- Job: a fixed toothed arc on a toy robot's hip. A pinion rolls round it and folds the torso forward.
- Datum: the waist axis, along x (left positive). Angles run from the rear, up and over to the front.
- Pinion: 10 teeth, module 0.5, axis 16.5 mm from the waist. It starts at 70°, must run off the teeth after about 124° of folding, and spans x = -24.2 to -26.7.
- Seat on the hip: a face at x = -25. Two 2 mm dowels at (y, z) = (-13.2, -13.4) and (-24.6, -7.2) reach to x = -27. Two 2 mm screws stand at (-17, -13.5) and (-22.5, -10.5).
- A leg's blade, 1.6 mm thick, outer face at x = -23.8, hangs on a peg that circles the waist at 4 mm radius and ends at x = -24.7. This part must keep it on.
- Load: 5.7 N at the teeth when the motor stalls.
- Indoor use, light grease; 100,000 a year.

The centre distance and the pinion fix the pitch radius: 16.5 - 2.5 = 14 mm, a segment of a 56-tooth gear. Its teeth end at 188°, so the pinion runs off near the full fold.

The teeth are 2 mm wide, of which the pinion covers 1.7 mm. The stall gives 5.7/(1.7 × 0.5 × 0.42) = 16 MPa in the arc's teeth and, with a form factor of 0.2, 34 MPa in the pinion's. Both suit moulded acetal.

The mounting lies well to one side of the teeth, so the plate needs stiffness. A 1.3 mm high rib follows the edge of the arm, and a 2.5 mm collar surrounds the central hole. A radial rib near the last teeth is only 2.9 mm long and starts 1.5 mm clear of the collar, so it adds little; it should start at a radius of 8 mm, so that it runs into the collar. All stand on the outer face. The inner face stays flat, for the seat and for the leg: the blade can slide only 1.2 mm before it touches, and the peg still holds it by 1.3 mm.

The dowel sockets have crush ribs, which centre the arc on the waist. The screws pass through 2.2 mm holes and only clamp. Everything draws along x in a two-plate mould.

CAD program (CadQuery, mm):

```python
"""Bend sector. The fixed external teeth on which the pinion rolls forward and folds the torso."""

import math
import cadquery as cq

DRAFT = 0.8
CRUSH = 0.2  # interference of a push fit, across the ribs of its socket
LEAD_IN = 0.3
SCREW_HOLE = 2.2
MODULE, PRESSURE_ANGLE, BACKLASH = 0.5, 20, 0.12
CRANK_TEETH = 56


def polar(radius, degrees, about=(0, 0)):
    return about[0] + radius * math.cos(math.radians(degrees)), about[1] + radius * math.sin(math.radians(degrees))


CRANK_ANGLE = 101.5
SECTOR_SCREWS = [(-17, -13.5), (-22.5, -10.5)]
SECTOR_DOWELS = [(-13.2, -13.4), (-24.6, -7.2)]
DOWEL = 2
BEND_X = (-25, -27)
BEND_RIB = 1.3
BEND_RING = (7.1, 8.4, 2.5)
BEND_ARC = (34, 188.3)
BEND_PLAIN, BEND_RIB_ANGLE = 13.2, 195


def section(level):
    """A workplane across the X axis."""
    return cq.Workplane("YZ", origin=(level, 0, 0))


def fan(first, last, start, end, radius=40):
    """A wedge about the X axis, between two angles."""
    points = [(0, 0), *(polar(radius, first + (last - first) * k / 4) for k in range(5))]
    return section(start).polyline(points).close().extrude(end - start)


def crush_socket(diameter, mouth, end, at=(0, 0)):
    """The room for a round peg: it clears the wall and crushes six fine ribs, so the wall is hardly strained."""
    rib = ((diameter / 2 + 0.14, -10), ((diameter - CRUSH) / 2, 0), (diameter / 2 + 0.14, 10))
    points = [polar(radius, 60 * k + angle, at) for k in range(6) for radius, angle in rib]
    ribbed = section(mouth).polyline(points).close().extrude(end - mouth)
    radius = (diameter - CRUSH - 0.02) / 2
    lead_in = cq.Solid.makeCone(radius + LEAD_IN, radius, LEAD_IN, cq.Vector(mouth, *at), cq.Vector(-1, 0, 0))
    return ribbed.union(cq.Workplane(obj=lead_in))


def teeth(count, start, end):
    """An involute spur gear about X with a tooth at +Y."""
    pitch = MODULE * count / 2
    base = pitch * math.cos(math.radians(PRESSURE_ANGLE))
    root, tip = pitch - 1.25 * MODULE, pitch + MODULE
    thick = (math.pi * MODULE - BACKLASH) / 2

    def involute(radius):
        angle = math.acos(min(base / radius, 1))
        return math.tan(angle) - angle

    def point(radius, tooth, side):
        half = math.degrees(thick / (2 * pitch) + involute(pitch) - involute(radius))
        return polar(radius, 360 * tooth / count + side * half)

    outline = section(start).moveTo(*point(root, 0, -1))
    for k in range(count):
        outline = (
            outline.threePointArc(point(pitch, k, -1), point(tip, k, -1))
            .lineTo(*point(tip, k, 1))
            .threePointArc(point(pitch, k, 1), point(root, k, 1))
        )
        if k < count - 1:
            outline = outline.lineTo(*point(root, k + 1, -1))
    return outline.close().extrude(end - start)


hole, ring, height = BEND_RING
thickness = BEND_X[0] - BEND_X[1]
corners = [(-5.5, -4.6), (-19, -10.2, 1), (-22.4, -4.2, 2), (-27.6, -5.4, 2.5), (-25, -13.5, 3), (-15.5, -18, 3), (0.5, -9.5)]

# the arm, with a rim 1 mm wide around its back
arm = section(BEND_X[0]).polyline([c[:2] for c in corners]).close().extrude(-thickness - BEND_RIB)
middle = BEND_X[0] - (thickness + BEND_RIB) / 2
for y, z, *radius in corners:
    if radius:
        arm = arm.edges("|X").edges(cq.selectors.NearestToPointSelector((middle, y, z))).fillet(radius[0])
arm = arm.faces("<X").wires().toPending().offset2D(-1).cutBlind(BEND_RIB)

toothed = teeth(CRANK_TEETH, *BEND_X).rotate((0, 0, 0), (1, 0, 0), CRANK_ANGLE).intersect(fan(*BEND_ARC, *BEND_X))
plain = (
    section(BEND_X[0]).circle(BEND_PLAIN).extrude(-thickness)
    .intersect(fan(BEND_ARC[1] - 5, BEND_RIB_ANGLE + 6, *BEND_X))
)
rib = (
    section(BEND_X[1])
    .moveTo((ring + 1.5 + 12.8) / 2, 0)
    .rect(12.8 - ring - 1.5, 1.6)
    .extrude(-BEND_RIB)
    .rotate((0, 0, 0), (1, 0, 0), BEND_RIB_ANGLE)
)

sector = (
    toothed
    .union(section(BEND_X[0]).circle(ring + 2).extrude(-thickness))
    .union(plain)
    .union(arm)
    .union(section(BEND_X[1]).circle(ring).extrude(-height))
    .union(rib)
)

depth = thickness + height
bore = cq.Solid.makeCone(
    hole, hole + depth * math.tan(math.radians(DRAFT)), depth, cq.Vector(BEND_X[0], 0, 0), cq.Vector(-1, 0, 0)
)
sector = sector.cut(cq.Workplane(obj=bore))
sector = sector.cut(section(BEND_X[0]).pushPoints(SECTOR_SCREWS).circle(SCREW_HOLE / 2).extrude(-thickness))
for at in SECTOR_DOWELS:
    sector = sector.cut(crush_socket(DOWEL, BEND_X[0], BEND_X[1] - BEND_RIB, at))

result = sector
```
